- Job: the main plate of a free-standing pedestal. It joins a central post to six legs under a humanoid on a swinging boom. The whole machine weighs 240 kg.
- Datum: the post's axis, and the floor.
- Post: 69.85 mm diameter, passing through into a 95.25 mm socket that is welded on below.
- Legs: 38.1 mm diameter, below the plate at radius 430 mm, at 23°, 63° and 138° and opposite each.
- Cover: lies flat on the plate, its underside 132 mm above the floor and flat out to radius 450.7 mm. It is held by four M6 screws at radius 315 mm (15°, then every 90°) and four M8 at 375 mm (60°, then every 90°).
- Load: the machine's centre of mass lies 0.14 m off the axis and swings through half a turn. No floor fixings.
- Indoors, dry.
- One a year.

The plate has to spread the post's load to the legs, and any weight it has this low helps against tipping. So I make it a plain disc of 12.7 mm mild steel: π × 0.45² × 0.0127 × 7,850 = 63 kg, all within 132 mm of the floor. Steel also takes the socket's weld.

Radius 450 mm just covers the legs' ends, which reach 449 mm, and stays under the flat of the cover.

One laser-cut blank gives the outline and every hole position. The post's hole is 70.5 mm, 0.65 mm over the tube. The six leg holes are 9 mm and countersunk from above for M8 heads, because the cover lies flat over them. The eight cover holes are tapped straight into the plate, which is thick enough for a full M8 thread without nuts that nobody could reach from above.

CAD program (FreeCAD, mm):

```python
"""Base plate. The post's axis is z; z = 0 is the plate's underside, 119.3 mm above the floor."""

import math
import FreeCAD as App
import Part
from FreeCAD import Vector

PLATE = 12.7
CLEAR = {3: 3.4, 4: 4.5, 5: 5.5, 6: 6.6, 8: 9, 10: 11, 12: 13.5}
SUNK_HEAD = 2.24  # ISO 10642, times the thread
BASE_PLATE_R, BASE_LEG_R, BASE_LEG_AT = 450, 430, (23, 63, 138)  # each leg has another opposite
SKIRT_SCREWS = {6: (315, 15), 8: (375, 60)}  # by thread: radius and first angle
POST_D = 69.85


def polar(radius, angle):
    return radius * math.cos(math.radians(angle)), radius * math.sin(math.radians(angle))


def ring(radius, first=45):
    return [polar(radius, first + 90 * k) for k in range(4)]


def drill(part, points, d, lead=0.0):
    """Holes right through the plate; lead is a chamfer at its top face."""
    part = part.cut([Part.makeCylinder(d / 2, PLATE + 2, Vector(x, y, -1)) for x, y in points])
    if lead:
        part = part.cut([Part.makeCone(d / 2, d / 2 + lead, lead, Vector(x, y, PLATE - lead)) for x, y in points])
    return part


def base_legs():
    return [polar(BASE_LEG_R, angle + turn) for angle in BASE_LEG_AT for turn in (0, 180)]


plate = Part.makeCylinder(BASE_PLATE_R, PLATE)
plate = drill(plate, [(0, 0)], POST_D + 0.65)
plate = drill(plate, base_legs(), CLEAR[8], (8 * SUNK_HEAD - CLEAR[8]) / 2)
for d, spots in SKIRT_SCREWS.items():
    plate = drill(plate, ring(*spots), d)

result = plate
Part.show(result)
```
